Rising and falling 8.7 mm, this driver turns a piston's motion into the equal radial motion of three jaws 120° apart. Heights run from the floor of its pocket, which is 10.4 mm wide along each jaw and 20 mm in radius: the jaws' soles lie at 5.02 mm and a cover at 22 mm; from 15 mm up to the cover, three guide plates leave gaps 10.3 mm wide along the jaws, and their tips are 6.5 mm from the axis; each closed jaw has a T-slot leaning inward at 35° from the axis, 10.4 mm wide and 3.1 mm deep, whose outer face meets the sole 15.8 mm from the axis, with a 5.2 mm throat between lips 3 mm thick. Below, it runs in a 12 mm bush from −10 to 0 mm, with an O-ring in a groove from −9 to −6.6 mm, and ends in a piston's 9 mm socket, 1.7 mm deep, whose floor is at −20.7 mm when closed, held by an M5 screw; the piston pushes with 1,108 N and pulls with 1,018 N, one stalled jaw may take it all, and 400 are needed yearly.

Arms and rod are one piece, so no joint between them can work loose or tilt. It is 16MnCr5, turned, milled into three arms, case-hardened except in the rod's thread, and ground.

- The arms are 9.8 mm wide and 12.5 mm high. At the top of the stroke they stay 0.5 mm under the cover.
- Each ramp leans at 35°. Grooves 3.4 mm wide in both flanks leave a hook 3 mm thick on a 4.6 mm web, which passes the 5.2 mm throat. One face of the hook pushes the jaw out and the other pulls it in.
- A vee across the underside of each arm leads the hook into its slot at assembly.
- The rod is 11.98 mm, for 0.02 mm of play in the bush. An 11.5 mm relief under the arms gives the grinding wheel its run-out.
- An 8.98 mm pilot centres the piston, and a taper above it leads the rod through the O-ring.

The part in FreeCAD (millimetres):

```python
"""Wedge. z = 0 is the underside of its arms, 0.3 mm above the pocket's floor when the jaws are closed.

POCKET_Z, CHANNEL_Z, DISH_Z, WEDGE_Z and JAW_Z count from the gripper's base, 30 mm below that floor; SOCKET_Z and WELL_Z from the piston's underside.
"""

import math
import FreeCAD as App
import Part
from FreeCAD import Vector

PITCH = {3: 0.5, 4: 0.7, 5: 0.8, 6: 1.0}
EDGE = 0.4  # radial depth of the taper that leads the rod through the O-ring
LEAD = 0.3  # chamfer on the pilot's end
LOBES = (0, 120, 240)
CHANNEL_Z = 35
PLAY = 0.02  # on each sliding face of a jaw
WEDGE_ANGLE = 35  # from the axis
RATIO = math.tan(math.radians(WEDGE_ANGLE))
POCKET_Z = 30
DISH_Z = 3
SOCKET_D = 9
SOCKET_Z = 6.3
WELL_Z = 8
PISTON_M = 5
ROD_THREAD = 10.5
BUSH_BORE = 12
RAMP_AT = 15.8  # where the ramp meets the sole
HOOK_T = 3
LIP_T = 3
WEDGE_Z, WEDGE_H, WEDGE_D = POCKET_Z + 0.3, 12.5, 36
ARM_W, ARM_ROOT_R, WEB_W, GROOVE_W = 9.8, 3.5, 4.6, LIP_T + 0.4  # the gaps between the plates lead the webs into the throats
HOOK_LEAD, HOOK_LEAD_ANGLE = 0.6, 120  # a vee across each arm's underside: the hook's lead-in
RELIEF_D, RELIEF_W = 11.5, 1.2  # run-out for the grinding wheel
ROD_D, ROD_L, ROD_LEAD = BUSH_BORE - 0.02, WEDGE_Z - DISH_Z - SOCKET_Z, 1
PILOT_D, PILOT_L = SOCKET_D - 0.02, WELL_Z - SOCKET_Z + 0.2
JAW_Z = CHANNEL_Z + PLAY
WEDGE_RAMP_AT = RAMP_AT + (JAW_Z - WEDGE_Z) * RATIO
HOOK_LEAD_AT = WEDGE_RAMP_AT - HOOK_T / math.cos(math.radians(WEDGE_ANGLE)) - HOOK_LEAD
ORIGIN, UP = Vector(0, 0, 0), Vector(0, 0, 1)


def turned(angle, along, across=0):
    """x, y of a place that is given along and across the direction angle."""
    c, s = math.cos(math.radians(angle)), math.sin(math.radians(angle))
    return along * c - across * s, along * s + across * c


def ramp(at, angle=0):
    """A placement on a ramp that passes through (at, 0): x across the arm, y square to the ramp and inward, z up the slope."""
    lean = math.radians(WEDGE_ANGLE)
    x_dir = Vector(*turned(angle, 0, 1), 0)
    z_dir = Vector(*turned(angle, -math.sin(lean)), math.cos(lean))
    return App.Placement(Vector(*turned(angle, at), 0), App.Rotation(x_dir, z_dir.cross(x_dir), z_dir, "ZXY"))


def drilled_depth(m, thread):
    """The core hole goes three pitches past the thread."""
    return thread + 3 * PITCH[m]


def tapped(m, thread, place):
    """The cutters of a blind tapped hole that goes up from a place."""
    return [Part.makeCylinder(m / 2, thread, place),
            Part.makeCylinder((m - PITCH[m]) / 2, drilled_depth(m, thread), place)]


# Three arms with rounded roots; the disc's seam lies between two of them
bars = [Part.makeBox(WEDGE_D, ARM_W, WEDGE_H, Vector(0, -ARM_W / 2, 0)).rotated(ORIGIN, UP, a) for a in LOBES]
arms = bars[0].multiFuse(bars[1:]).removeSplitter()
roots = [e for e in arms.Edges if math.hypot(e.CenterOfMass.x, e.CenterOfMass.y) < ARM_W]
arms = arms.makeFillet(ARM_ROOT_R, roots)
disc = Part.makeCylinder(WEDGE_D / 2, WEDGE_H).rotated(ORIGIN, UP, 180)
wedge = disc.common(arms)

# Each arm's ramp, and a groove in both flanks that leaves the hook
cutters = [Part.makeBox(2 * ARM_W, WEDGE_H, 4 * WEDGE_H, Vector(-ARM_W, -WEDGE_H, -2 * WEDGE_H))]
for way in (-1, 1):
    corner = Vector(way * (WEB_W + ARM_W) / 2 - ARM_W / 2, HOOK_T, -2 * WEDGE_H)
    cutters.append(Part.makeBox(ARM_W, GROOVE_W, 4 * WEDGE_H, corner))
for a in LOBES:
    slope = ramp(WEDGE_RAMP_AT, a).toMatrix()
    for cutter in cutters:
        wedge = wedge.cut(cutter.transformed(slope))

# Lead-in of each hook
half = HOOK_LEAD * math.tan(math.radians(HOOK_LEAD_ANGLE / 2))
points = [(HOOK_LEAD_AT - half, 0), (HOOK_LEAD_AT + half, 0), (HOOK_LEAD_AT, HOOK_LEAD)]
profile = Part.makePolygon([Vector(x, -ARM_W, z) for x, z in points + points[:1]])
vee = Part.Face(profile).extrude(Vector(0, 2 * ARM_W, 0))
for a in LOBES:
    wedge = wedge.cut(vee.rotated(ORIGIN, UP, a))

# Piston rod, with a pilot for the piston and a lead-in for the seal
shoulder = PILOT_L - ROD_L
points = [(0, 0), (0, -ROD_L), (PILOT_D / 2 - LEAD, -ROD_L), (PILOT_D / 2, LEAD - ROD_L), (PILOT_D / 2, shoulder), (ROD_D / 2 - EDGE, shoulder),
          (ROD_D / 2, shoulder + ROD_LEAD), (ROD_D / 2, -RELIEF_W), (RELIEF_D / 2, -RELIEF_W), (RELIEF_D / 2, 0)]
profile = Part.makePolygon([Vector(r, 0, z) for r, z in points + points[:1]])
rod = Part.Face(profile).revolve(ORIGIN, UP, 360)
wedge = wedge.fuse(rod).removeSplitter()
for cutter in tapped(PISTON_M, ROD_THREAD, Vector(0, 0, -ROD_L)):
    wedge = wedge.cut(cutter)

result = wedge.removeSplitter()
Part.show(result)
```
